Beginners will fly this drone's camera into things, and its glass needs a guard that stays on without screws or glue.

Datum is the camera's flat front face and the lens axis. The face is 19 × 19 mm. A lens barrel 14 mm across stands 8.5 mm out of it, with a domed 5.4 mm glass at its end; the glass's edge lies 0.9 mm behind the barrel's front. The picture takes in everything up to 65° off the axis, and nothing of yours may show in it.

The camera tilts, and at its level stop a fixed post must meet your piece 6 mm ahead of the face and 10.5 mm below the axis. The side plates' rims stand 13.2 mm either side of the axis; please fill most of the width between them, so that less grass gets in. Below, keep within 15 mm of the axis. The whole thing adds to the weight that tilts, so make it light.

1,000 a year, in sun and frost.

The hood must grip, cushion and stay out of the picture. TPU does the first two: the bore is 13.6 mm, 0.4 less than the barrel, so it is simply pressed on, and a knock squashes it instead of the glass.

It is 10 mm long, so its front stands 1.5 mm beyond the lens. The mouth opens as a funnel, 15.2 mm across at 0.9 mm beyond the lens and 18.8 mm at the front. From any point of the glass the view stays free to about 70° off the axis.

The outside is 21 mm across, which puts its underside where the post expects it. A solid ring between 13.6 and 21 mm would be heavy and sink in the mould, so it is cored from behind, 7.5 mm deep, into two walls of 0.8 to 0.95 mm; only the outer one's foot is thicker, 1.6 mm.

At the face a 0.8 mm flange, 25.6 × 23 mm, fills the width between the side plates' rims but for 0.4 mm a side. Two small lugs sit on its lower side. It is injection moulded; the core forms the bore and the ring behind the funnel.

CAD program (CadQuery, mm):

```python
"""Lens hood. Along z, from the camera's face forward; y is up.

CAMERA_FACE, LENS_FRONT and HOOD_FRONT count from the camera's pivot, 3 behind its face.
"""

import cadquery as cq

LEAD_IN = 0.3
TPU_GRIP = 0.4  # a hole in TPU is this much smaller than what it grips
CAMERA_FACE = 3
LENS_D = 14
LENS_FRONT = 11.5
HOOD_D, HOOD_FRONT, HOOD_MOUTH, HOOD_FLANGE, HOOD_T, HOOD_LUG = 21, 13, 16, (25.6, 23, 7), 0.8, (3, 31)  # flange: width, height, corner; lugs: width, angle


def turned(profile):
    """A solid of revolution from (radius, z) points."""
    return cq.Workplane("XZ").polyline(profile).close().revolve(360, (0, 0, 0), (0, 1, 0))


r, bore, length, lens = HOOD_D / 2, (LENS_D - TPU_GRIP) / 2, HOOD_FRONT - CAMERA_FACE, LENS_FRONT - CAMERA_FACE
hood = turned([(bore + LEAD_IN, 0), (bore + HOOD_T, 0), (bore + HOOD_T + 0.15, lens - 1), (r - HOOD_T - 0.15, lens - 1), (r - HOOD_T, 0), (r + 0.8, 0), (r + 0.8, 1.2), (r + 0.1, 2),
               (r - 0.05, length - 0.4), (r - 0.45, length), (r - 1.1, length), (HOOD_MOUTH / 2 + 0.3, length - 1), (HOOD_MOUTH / 2, length - 0.6), (HOOD_MOUTH / 2 - 0.4, length - 0.6), (bore, lens), (bore, LEAD_IN)])

width, height, corner = HOOD_FLANGE
flange = (
    cq.Workplane("XY")
    .rect(width, height)
    .extrude(HOOD_T)
    .edges("|Z")
    .fillet(corner)
    .faces(">Z")
    .workplane(origin=(0, 0, HOOD_T))
    .hole(HOOD_D)
)
hood = hood.union(flange)

lug = cq.Workplane("XY").moveTo(r + 0.85, 0).rect(2.7, HOOD_LUG[0]).extrude(4, taper=4)
for s in (-1, 1):
    hood = hood.union(lug.rotate((0, 0, 0), (0, 0, 1), -90 + s * HOOD_LUG[1]))

result = hood
```
